In a machine vise this nut travels on the screw and pushes the sliding jaw forward and down. Datum: screw axis at the nut's rear face; distances run forward, heights from the axis.

- Screw: Tr32x6, left hand. At full opening its full thread starts only 49 mm forward.
- Body: a channel 116 wide with its floor 41 below the axis. Lips above leave a 74 mm gap; their undersides, at height 12, stop the nut from turning and lifting. At full opening the nut's rear face meets the boss on the end wall; there 11 mm corner radii narrow the gap to 68 mm.
- Jaw: a hardened half ball with a 19.9 mm flat, centred 52 forward and 58 high. The flat's plane leans forward 30° from upright.
- The jaw's pocket is 48 wide and reaches height 81. In the gap the jaw's underside comes down to height 34. To open the jaw, the nut's back pushes on a set screw at height 56.
- Load: 31 kN forward at the half ball.
- Brushes, 42 across and 6 thick, at both ends of the thread.
- Room: 210 mm long.
- Chips and coolant; 1,500 a year.

The push acts 58 mm above the screw, so the nut wants to rear up. Its shoulders, 0.1 mm below the lips, take that. The reaction lies 58/tan 30° = 100 mm ahead of the half ball, and about 130 mm with a friction of 0.10. The nut is therefore 190 mm long, and its nose reaches 138 mm ahead.

The hook is 40 mm wide and overhangs at 30°. An 11 mm radius in its throat leaves a section about 41 x 44 mm, with some 90 MPa in it. That stress calls for ductile iron, and the shape for a sand casting.

The thread runs from 6 to 95 mm, so 46 mm is engaged at full opening, 1.4 diameters. Ahead of it the bore widens to 44 mm and the nose is open below, so chips fall out. Each brush has a seat at one end of the thread.

The model, in build123d:

```python
"""Wedge nut. The origin is the brief's datum, but X runs to the rear, so forward is -X; Z is up.

RAIL_Z, LIP_UNDER and AXIS_Z are heights above the body's underside.
BALL_X and NUT_REAR run back from the jaw's front face, BALL_Z up from the rails.
"""

from math import radians, tan
from build123d import *

DRAFT = 1.5
CAST_R = 3
STOCK = 3
RAIL_Z = 106
GAP_W = 74
LIP_UNDER = 78
LIP_W = 100
AXIS_Z = 66
CORNER_R = 11
RAMP = 30
BALL_X = 48
BALL_Z = 18
NUT_L, NUT_REAR, NUT_TOP, NUT_BELLY, NUT_BELLY_W, NUT_FLANK = 190, 100, 30, -27, 44, -4
NUT_SIDE_PLAY, NUT_LIFT = 0.5, 0.1
EASE_L, EASE_W = 14, 5  # the neck's rear corners clear the channel's round ones
HOOK_W, HOOK_TOP, HOOK_L = 40, 76, 65
NUT_THREAD_TO, NUT_RELIEF_D = 95, 44
NOSE_FROM, NOSE_BELLY = 108, -17  # the nose is a hood over the screw, open below so that chips fall out
BRUSH_D = 42
BRUSH_T = 6
THREAD_D = 32
SHOULDER_Z = LIP_UNDER - AXIS_Z - NUT_LIFT
NECK_SIDE = [(x, (GAP_W - NUT_SIDE_PLAY) / 2 - ease) for x, ease in ((-NUT_L - EASE_L, 0), (-EASE_L, 0), (EASE_L, 2 * EASE_W))]
RAMP_AT = (BALL_X - NUT_REAR, BALL_Z + RAIL_Z - AXIS_Z)
BRUSH_PLACES = [Location((x - BRUSH_T, 0, 0), (0, 90, 0)) for x in (-NUT_THREAD_TO, 0)]
ON_FLOOR = (Align.CENTER, Align.CENTER, Align.MIN)


def block(x0, x1, width, z0, z1, mode=Mode.ADD):
    """A box that is centred across the vise."""
    with Locations(((x0 + x1) / 2, 0, z0)):
        Box(x1 - x0, width, z1 - z0, align=ON_FLOOR, mode=mode)


def ramp_x(z):
    """Where the hook's ramp lies at height z above the screw."""
    return RAMP_AT[0] - (z - RAMP_AT[1]) * tan(radians(RAMP))


def nut_casting():
    with BuildPart() as part:
        with BuildSketch(Plane.YZ.offset(-NUT_L / 2)) as section:
            half = [(NUT_BELLY_W / 2, NUT_BELLY), (LIP_W / 2, NUT_FLANK), (LIP_W / 2 - 1, SHOULDER_Z + STOCK), (GAP_W / 2 + STOCK, SHOULDER_Z + STOCK),
                    (GAP_W / 2 + STOCK - 1, NUT_TOP), (HOOK_W / 2 + 1, NUT_TOP), (HOOK_W / 2 - 1, HOOK_TOP)]
            Polygon(*half, *[(-y, z) for y, z in reversed(half)], align=None)
            fillet(section.vertices().filter_by(lambda v: abs(v.X) < GAP_W / 2 or abs(v.X) == GAP_W / 2 + STOCK), CAST_R)
        extrude(amount=NUT_L, both=True)
        with BuildSketch(Plane.XZ) as nose:
            Polygon((-2 * NUT_L, NUT_TOP), (-HOOK_L - 2, NUT_TOP), (-HOOK_L, HOOK_TOP + 1), (-2 * NUT_L, HOOK_TOP + 1), align=None)
            Polygon((-2 * NUT_L, NUT_BELLY - 1), (-NOSE_FROM, NUT_BELLY - 1), (-NOSE_FROM - 1, NOSE_BELLY), (-2 * NUT_L, NOSE_BELLY), align=None)
            fillet(nose.vertices().filter_by(lambda v: v.X > -NUT_L and NUT_BELLY < v.Y < HOOK_TOP), CAST_R + 2)
        extrude(amount=LIP_W, both=True, mode=Mode.SUBTRACT)
        with BuildSketch(Plane.XY.offset(NUT_FLANK)):
            with Locations((-NUT_L / 2, 0)):
                Rectangle(NUT_L + 2 * STOCK + 2, 2 * LIP_W)
        extrude(amount=HOOK_TOP + 2 * STOCK, both=True, taper=DRAFT, mode=Mode.INTERSECT)
    return part.part


with BuildPart() as part:
    add(nut_casting())
    block(-NUT_L, 0, 2 * LIP_W, NUT_BELLY, HOOK_TOP, Mode.INTERSECT)
    with BuildSketch(Plane.XY.offset(SHOULDER_Z)):
        Polygon(*NECK_SIDE, (NECK_SIDE[-1][0], LIP_W), (NECK_SIDE[0][0], LIP_W), align=None)
        mirror(about=Plane.XZ)
    extrude(amount=NUT_TOP, mode=Mode.SUBTRACT)
    with BuildSketch(Plane.XZ) as throat:
        Polygon((-NUT_L, NUT_TOP), (ramp_x(NUT_TOP), NUT_TOP), (ramp_x(HOOK_TOP), HOOK_TOP), (-NUT_L, HOOK_TOP), align=None)
        fillet(throat.vertices().sort_by(Axis.X)[-1], CORNER_R)
    extrude(amount=HOOK_W, both=True, mode=Mode.SUBTRACT)
    with Locations(Plane.YZ):
        Hole(THREAD_D / 2)
    with Locations(Plane((-NUT_L, 0, 0), z_dir=(-1, 0, 0))):
        Hole(NUT_RELIEF_D / 2, NUT_L - NUT_THREAD_TO - BRUSH_T)
    with Locations(BRUSH_PLACES):
        Cylinder(BRUSH_D / 2, BRUSH_T, align=ON_FLOOR, mode=Mode.SUBTRACT)

result = part.part
```
